A depth sensor hangs under a horizontal bracket on an underwater vehicle, and this part carries it. The sensor is a plain cylinder, Ø22 × 50 mm, standing upright with its tip 71 mm below the bracket's underside; its lowest 25 mm must stay in open water. The bracket has two M4 threads, 40 mm apart, on a line 4 mm outward of the sensor's axis. A 4 mm cable leaves the sensor's side 34 mm below the bracket and runs level to a gland 45 mm inward and 18 mm to one side. The sensor must come out for replacement. Water reaches all sides, so only its 35 g and light knocks load the part. Ten a year, in fresh water up to 40 °C.

With hardly any load and ten pieces a year, the shape decides: a tube, two ears and a slot at an odd angle. Sintered nylon makes that in one piece with no set-up, and PA12 takes up little water.

The tube is Ø27 with a Ø22.6 bore, so the wall is 2.2 mm and leaves a thin gap for soft silicone, which lets go when the sensor is changed. Above the sensor the bore narrows to Ø18. That shoulder, 21 mm below the bracket, sets the depth without measuring. The tube ends 43 mm down and leaves 28 mm of the sensor in open water.

A 5 mm slot, open at the bottom, points at the gland, so the sensor slides in with its cable on. The ears are 4 mm thick, with Ø4.5 holes. A small lip rings the lower end.

CAD program (CadQuery, mm):

```python
"""Sensor holder."""

import math
import cadquery as cq

CLEAR = {2: 2.4, 2.5: 2.9, 3: 3.4, 4: 4.5, 5: 5.5, 10: 10.2}
HULL_Z = 238
PLATE_T = 8
PLATE_Z = HULL_Z - PLATE_T
PENETRATOR_R = 138
LIFT_ANGLES = (45, 135, 225, 315)
BRACKET_T = 5
BRACKET_Z = PLATE_Z - BRACKET_T
SENSOR_R, SENSOR_D, SENSOR_Z, SENSOR_L, SENSOR_LEAD_Z = 182, 22, 154, 50, 191
HOLDER_D, HOLDER_Z, HOLDER_LIP, HOLDER_EAR_T, HOLDER_EARS = 27, 182, (1.2, 3), 4, [(4, -20), (4, 20)]
STACK_TURN = 22.5
SENSOR_PENETRATOR = 285


def polar(radius, angle):
    return radius * math.cos(math.radians(angle)), radius * math.sin(math.radians(angle))


lead_x, lead_y = polar(PENETRATOR_R, SENSOR_PENETRATOR + STACK_TURN - LIFT_ANGLES[3])
SENSOR_LEAD_WAY = math.degrees(math.atan2(lead_y, lead_x - SENSOR_R))
HOLDER_L = BRACKET_Z - HOLDER_Z

bore_r = SENSOR_D / 2 + 0.3
lip_r = HOLDER_D / 2 + HOLDER_LIP[0]
sensor_top = SENSOR_Z + SENSOR_L - BRACKET_Z

sleeve = (
    cq.Workplane("XZ")
    .polyline([
        (bore_r, 0.5 - HOLDER_L), (bore_r + 0.5, -HOLDER_L),
        (lip_r - 0.8, -HOLDER_L), (lip_r, 0.8 - HOLDER_L),
        (lip_r, HOLDER_LIP[1] - HOLDER_L), (HOLDER_D / 2, HOLDER_LIP[1] - HOLDER_L),
        (HOLDER_D / 2, 0), (SENSOR_D / 2 - 2, 0),
        (SENSOR_D / 2 - 2, sensor_top), (bore_r, sensor_top),
    ])
    .close()
    .revolve(360, (0, 0), (0, 1))
)

# slot for the cable
cable_slot = (
    cq.Workplane("XY")
    .box(8, 5, SENSOR_LEAD_Z - HOLDER_Z + 3, centered=(True, True, False))
    .translate((HOLDER_D / 2, 0, -HOLDER_L))
    .rotate((0, 0, 0), (0, 0, 1), SENSOR_LEAD_WAY)
)

holder = (
    cq.Workplane("XY")
    .circle(HOLDER_D / 2)
    .extrude(-HOLDER_EAR_T)
    .pushPoints([(HOLDER_EARS[0][0], 0)])
    .slot2D(2 * HOLDER_EARS[1][1] + 12, 12, 90)
    .extrude(-HOLDER_EAR_T)
    .union(sleeve)
    .pushPoints([(0, 0)])
    .circle((SENSOR_D - 4) / 2)
    .cutBlind(-HOLDER_EAR_T)
    .pushPoints(HOLDER_EARS)
    .circle(CLEAR[4] / 2)
    .cutBlind(-HOLDER_EAR_T)
    .cut(cable_slot)
)

result = holder
```
